- Carries the running gear on a pool robot's left flank and closes the body there; 50,000 a year.
- Datum: front axle; x rearward, z up; depth 0 at the gears' inner faces, outward positive, mm.
- Axles, 10 diameter: (0,0) (290,-13). Wheel bushes begin at depth 2.3.
- Motor shaft, 8: (34.2,11.1). Its gland, bore 16, opens at -7; seal face at -13.
- Brush shaft, 8: (-30,-27). Brush end at -19.5.
- Shaft bushes: outside 10, flange 15, 4.5 deep; two for the brush, one for the motor.
- Idler pin, 6: (-39.2,-6.3).
- Hull bosses at -6 for 3.5 screws: (42,-34) (120,-16) (180,-36) (255,-18) (312,-24); one screw from below at x 3, depth -10, into a boss that ends at z -59.5.
- Edges to close on: body shell, 3 thick, ends at -6.2 to -6.9, outside radius 62 round the front axle and 49 round the rear, above a line from z 6 in front to -13 behind; hull side at -11.5 to -12, floor at z -55, arch 47 round the brush shaft.
- Outer cover needs props to 26.5, near (83,-6) (224,-12). Sensor lead: 12 hole at (204,12).
- Peaks on the front axle: gears 304 N at depth 4.3, track 66 N at 14; idler pin 280 N.
- Pool water.

Gears mesh well only if one piece holds all their centres, so the axles, the idler pin and the shaft bushes all sit in this plate. It is injection moulded in PBT-GF30, stiff and steady in water, 3 mm thick, with ribs and rims on the inner side.

The motor is fixed in another part. A 15.8 mm spigot therefore enters its 16 mm gland by 5.5 mm and centres the plate on the shaft; the side screws pass 4.5 mm holes and only clamp.

The load on an axle overhangs, so its boss is 10.5 mm deep, of which 9.8 mm grip beyond the lead-in. With no help from the cover, the front hole sees at most 6 × (304 × 7.2 + 66 × 16.9) / (10 × 9.8²) + 370 / (10 × 9.8) = 24 MPa. The idler pin's hole sees more: the pin grips over 8.8 mm, which gives 6 × 280 × 9.4 / (6 × 8.8²) + 280 / (6 × 8.8) = 39 MPa. The material's strength is about 120 MPa, so both hold. The brush boss holds two bushes back to back, to keep the shaft straight.

A 48 mm collar reaches to 1 mm from the brush and covers the bare shaft. Two hollow 26 mm posts prop the outer cover.

The part in CadQuery (millimetres):

```python
"""Left side plate. Carries the axles, the idler and the outer ends of the motor and brush shafts, and shuts the body's side. Its spigot in the motor's gland centres it on the shaft.
x runs rearward, y up from the floor, z outward: the front axle stands at (0, 70), and z is the brief's depth."""

import math
import cadquery as cq

WALL, SKIN = 3, 2.5  # load-bearing shells, covers
SEAM = 0.3  # gap between two shells
PLAY = 0.3
FRONT, REAR, BRUSH = (0, 70), (290, 57), (-30, 43)
CLEAR = 3.9
BODY_R = 62
BODY_FRONT_Z = 76
GROMMET = (12, 3.5, 16, 2)  # hole, bore, flange and its thickness
FLOOR_Z, HULL_HALF, HULL_TOP, ARCH_R = 15, 137.5, 66, 47
TAIL_X = REAR[0] + BODY_R - (FRONT[1] - REAR[1])
SIDE_SCREWS, SIDE_PAD = [(42, 36), (120, 54), (180, 34), (255, 52), (312, 46)], 1.5
TOE_SCREW = (3, 139)
TRACK_Y = 149
HUB_Z = (3.3, 19.3)
PLATE_R, PLATE_Z, PLATE_RIM = 64.5, (-6, -3), -14.5
POSTS, POST_D, LEAD_HOLE = ((83, 64), (224, 58)), 26, (204, 82)
AXLE_D = 10
AXLE_Z = (-8.5, 23)
SHAFT_BUSH = (8, 10, 5.5, 15)
BUSH_BITE = 0.02
LEAD_IN = 0.4  # chamfer on seats and bores
BRUSH_SHROUD = (48, -18.5)  # the collar round each brush's outer end: diameter, z
FIELD_Z = 29
MODULE = 1.5
PINION, RING, IDLER = (12, 0.35), (36, -0.35), (17, 0.35)
MOTOR_ANGLE = 18
IDLER_PIN = 6
MOTOR_Y = 120
MOTOR_PILOT = 2
SEAL = (8, 16, 7)
GLAND_PLAY = 0.2
KNURL_BITE = 0.06  # a knurled pin's hole is so much smaller
DROP = FRONT[1] - REAR[1]  # by which every radius is less round the rear axle


def tan(degrees):
    return math.tan(math.radians(degrees))


def polar(radius, degrees, about=(0, 0)):
    return (about[0] + radius * math.cos(math.radians(degrees)), about[1] + radius * math.sin(math.radians(degrees)))


def bearing(start, end):
    return math.degrees(math.atan2(end[1] - start[1], end[0] - start[0]))


def rect(x0, x1, y0, y1):
    return [(x0, y0), (x1, y0), (x1, y1), (x0, y1)]


def outline(corners, inset=0):
    """The closed wire through rounded corners, moved inward by inset."""
    points = [cq.Vector(c[0], c[1], 0) for c in corners]
    hand = math.copysign(1, sum(a.cross(b).z for a, b in zip(points, points[1:] + points[:1])))
    turns = []
    for k, (point, corner) in enumerate(zip(points, corners)):
        into, out = (point - points[k - 1]).normalized(), (points[(k + 1) % len(points)] - point).normalized()
        left = cq.Vector(0, 0, hand).cross(into + out) * (1 / (1 + into.dot(out)))
        point, convex = point + left * inset, math.copysign(1, hand * into.cross(out).z)
        if len(corner) < 3 or not corner[2]:
            turns.append([point])
            continue
        radius = max(corner[2] - convex * inset, 0.3)
        run = radius * math.tan(math.acos(into.dot(out)) / 2)
        turns.append([point - into * run, point + left * (convex * radius * (1 - 1 / left.Length)), point + out * run])
    edges = []
    for turn, following in zip(turns, turns[1:] + turns[:1]):
        if len(turn) == 3:
            edges.append(cq.Edge.makeThreePointArc(*turn))
        if (turn[-1] - following[0]).Length > 1e-6:
            edges.append(cq.Edge.makeLine(turn[-1], following[0]))
    return cq.Wire.assembleEdges(edges)


def drawn(shape, z0, z1, draft):
    """A solid from the wire shape(0) at z0 that narrows toward z1 by its draft."""
    start = shape(0).moved(cq.Location(cq.Vector(0, 0, z0)))
    end = shape(abs(z1 - z0) * tan(draft)).moved(cq.Location(cq.Vector(0, 0, z1)))
    return cq.Workplane(obj=cq.Solid.makeLoft([start, end], True))


def block(corners, z0, z1, draft, inset=0):
    return drawn(lambda more: outline(corners, inset + more), z0, z1, draft)


def peg(points, d, z0, z1, draft=0.5):
    """Round bosses or holes of diameter d at z0 that narrow toward z1 by their draft."""
    height, start, way = abs(z1 - z0), cq.Vector(0, 0, z0), cq.Vector(0, 0, z1 - z0)
    if draft:
        solid = cq.Solid.makeCone(d / 2, d / 2 - height * tan(draft), height, start, way)
    else:
        solid = cq.Solid.makeCylinder(d / 2, height, start, way)
    return cq.Workplane("XY").pushPoints(points).eachpoint(lambda loc: solid.moved(loc))


def lead_in(points, d, z, into, angle=45):
    """The chamfer at the mouth z of a bore of diameter d; into: the way that the bore goes, 1 or -1."""
    return peg(points, d + 2 * LEAD_IN, z, z + into * (LEAD_IN + 0.1) / tan(angle), angle)


def oval_wire(radius):
    """The outline of a track: radius round the front axle, DROP less round the rear."""
    way, lean = bearing(FRONT, REAR), math.degrees(math.asin(DROP / math.dist(FRONT, REAR)))
    top, bottom = way + 90 - lean, way - 90 + lean
    ahead = [polar(radius, a, FRONT) for a in (top, way + 180, bottom)]
    behind = [polar(radius - DROP, a, REAR) for a in (bottom, way, top)]
    return (
        cq.Workplane("XY")
        .moveTo(*ahead[0])
        .threePointArc(ahead[1], ahead[2])
        .lineTo(*behind[0])
        .threePointArc(behind[1], behind[2])
        .close()
        .val()
    )


def oval(radius, z0, z1, draft):
    return drawn(lambda more: oval_wire(radius - more), z0, z1, draft)


def spaced(count, pitch, middle=0):
    return [middle + pitch * (k - (count - 1) / 2) for k in range(count)]


ARCH = [(BRUSH[0] - ARCH_R, BRUSH[1] - 10), (BRUSH[0] - ARCH_R, BRUSH[1] + ARCH_R, ARCH_R - 0.5), (BRUSH[0] + ARCH_R - 0.5, BRUSH[1] + ARCH_R, ARCH_R - 0.5), (BRUSH[0] + ARCH_R + 1, FLOOR_Z, 11)]
HULL_PROFILE = [(-100, 130), (-100, BRUSH[1] - 10), *ARCH, (245, FLOOR_Z, 130), (TAIL_X - 0.6, 32, 25), (TAIL_X + 1, 130)]


def involute(angle):
    return math.tan(angle) - angle


PRESSURE = math.radians(20)


def centre_distance(first, second):
    teeth, angle = first[0] + second[0], PRESSURE
    wanted = involute(PRESSURE) + 2 * math.tan(PRESSURE) * (first[1] + second[1]) / teeth
    for _ in range(8):
        angle -= (involute(angle) - wanted) / math.tan(angle) ** 2
    return MODULE * teeth / 2 * math.cos(PRESSURE) / math.cos(angle)


MOTOR = polar(centre_distance(RING, PINION), MOTOR_ANGLE, FRONT)
TO_IDLER, TO_BRUSH, IDLER_TO_BRUSH = centre_distance(RING, IDLER), math.dist(FRONT, BRUSH), centre_distance(IDLER, PINION)
IDLER_AT = polar(TO_IDLER, bearing(FRONT, BRUSH) - math.degrees(math.acos((TO_IDLER**2 + TO_BRUSH**2 - IDLER_TO_BRUSH**2) / (2 * TO_IDLER * TO_BRUSH))), FRONT)


def plate_rib(radius, wall, z):
    return oval(radius, PLATE_Z[0], z, 0.5).cut(oval(radius - wall, PLATE_Z[0], z, -0.5))


THRUST_Z = -1 - PLAY - 2 * (SHAFT_BUSH[2] - 1)  # the seat of the brush shaft's inner bush

inner, outer = PLATE_Z
lip_z, (x, y), toe, seat = HULL_HALF + SEAM - TRACK_Y, TOE_SCREW, FRONT[1] - BODY_R, SHAFT_BUSH[1] - BUSH_BITE
upper = [(-80, BODY_FRONT_Z - SEAM), (20, BODY_FRONT_Z - SEAM), (300, 40), (360, 40), (360, 150), (-80, 150)]
lower = [(-80, BODY_FRONT_Z - SEAM), (-80, 0), (301, 0), (301, 30), (0, 30), (0, BODY_FRONT_Z - SEAM)]
wall, spigot = HULL_HALF + 0.12 - TRACK_Y, MOTOR_Y + MOTOR_PILOT + 2 * SEAL[2] + 0.5 - TRACK_Y
hull = (
    cq.Workplane("YZ", origin=(-150, 0, 0))
    .polyline([(0, wall - HULL_TOP * tan(0.6)), (HULL_TOP, wall), (150, wall), (150, -30), (0, -30)])
    .close()
    .extrude(550)
)
band = block(HULL_PROFILE, inner, lip_z - 1, 0.5).cut(block(HULL_PROFILE, inner, lip_z - 1, -0.5, 2)).cut(hull)  # follows the hull's edge, and closes on its wall
shroud = peg([BRUSH], BRUSH_SHROUD[0], inner, BRUSH_SHROUD[1], 1).cut(peg([BRUSH], BRUSH_SHROUD[0] - 2 * SKIN, inner, BRUSH_SHROUD[1], -1))
clip = block(rect(-3, 3, toe + 1, FLOOR_Z - 1), inner, PLATE_RIM + 1, 1).cut(block(rect(-1.4, 1.4, toe + SKIN, FLOOR_Z), inner, PLATE_RIM, -1)).val()
clips = cq.Workplane("XY").pushPoints([(c, 0) for c in spaced(7, 44, 157)]).eachpoint(lambda loc: clip.moved(loc))
toe_slot = (
    cq.Workplane("XY")
    .box(CLEAR, 6, y - TRACK_Y + CLEAR / 2 - (PLATE_RIM - 1), centered=(True, True, False))
    .edges("|Y and >Z")
    .fillet(1.9)
    .translate((x, toe + 1.5, PLATE_RIM - 1))
)

plate = (
    oval(PLATE_R, inner, outer, 1)
    .union(plate_rib(BODY_R, SKIN, PLATE_RIM).intersect(block(lower, inner, PLATE_RIM - 1, 0.5)))
    .union(shroud)
    .union(plate_rib(BODY_R - WALL - SEAM, 2.2, lip_z).intersect(block(upper, inner, lip_z - 1, 0.5)))
    .union(band.intersect(oval(BODY_R - WALL - 1, inner, lip_z - 2, 0.5)))
    .union(clips)
    .union(peg([FRONT, REAR], 18, inner, AXLE_Z[0], 1))
    .union(peg([FRONT, REAR], 18, inner, HUB_Z[0] - 1 - PLAY, 1))
    .union(peg([IDLER_AT], 12, inner, inner - 4, 1))
    .union(peg([IDLER_AT], 12, inner, -PLAY, 1))
    .union(peg([MOTOR, BRUSH], 16, outer, -1 - PLAY, 1))
    .union(peg([BRUSH], 16, inner, THRUST_Z, 1))
    .union(peg([MOTOR], SEAL[1] - GLAND_PLAY, inner, spigot + 1, 0))
    .union(peg([MOTOR], SEAL[1] - GLAND_PLAY, spigot + 1, spigot, 30))
    .union(peg(POSTS, POST_D, outer, FIELD_Z - SKIN, 1.5))
    .union(peg(SIDE_SCREWS, 9, outer, outer + SIDE_PAD, 1))
)
plate = (
    plate.cut(peg(POSTS, POST_D - 2 * SKIN, inner, FIELD_Z - 2 * SKIN, 1.5))
    .cut(peg([FRONT, REAR], AXLE_D - KNURL_BITE, AXLE_Z[0] - 3, 5, 0))
    .cut(peg([FRONT, REAR], 22, AXLE_Z[0], lip_z - 1, -1))
    .cut(peg([IDLER_AT], IDLER_PIN - KNURL_BITE, inner - 5, 0, 0))
    .cut(peg([BRUSH], seat, THRUST_Z, 0, 0))
    .cut(peg([MOTOR], seat, inner, 0, 0))
    .cut(peg([MOTOR], seat + 1, inner, spigot, -1))
    .cut(lead_in([FRONT, REAR], AXLE_D - KNURL_BITE, AXLE_Z[0], 1, angle=30))
    .cut(lead_in([MOTOR, BRUSH], seat, -1 - PLAY, -1))
    .cut(lead_in([BRUSH], seat, THRUST_Z, 1))
    .cut(lead_in([IDLER_AT], IDLER_PIN - KNURL_BITE, -PLAY, -1))
    .cut(peg(SIDE_SCREWS, CLEAR + 0.6, inner, outer + SIDE_PAD, 0))
    .cut(peg([LEAD_HOLE], GROMMET[0], inner, outer, 0))
    .cut(toe_slot)
)

result = plate
```
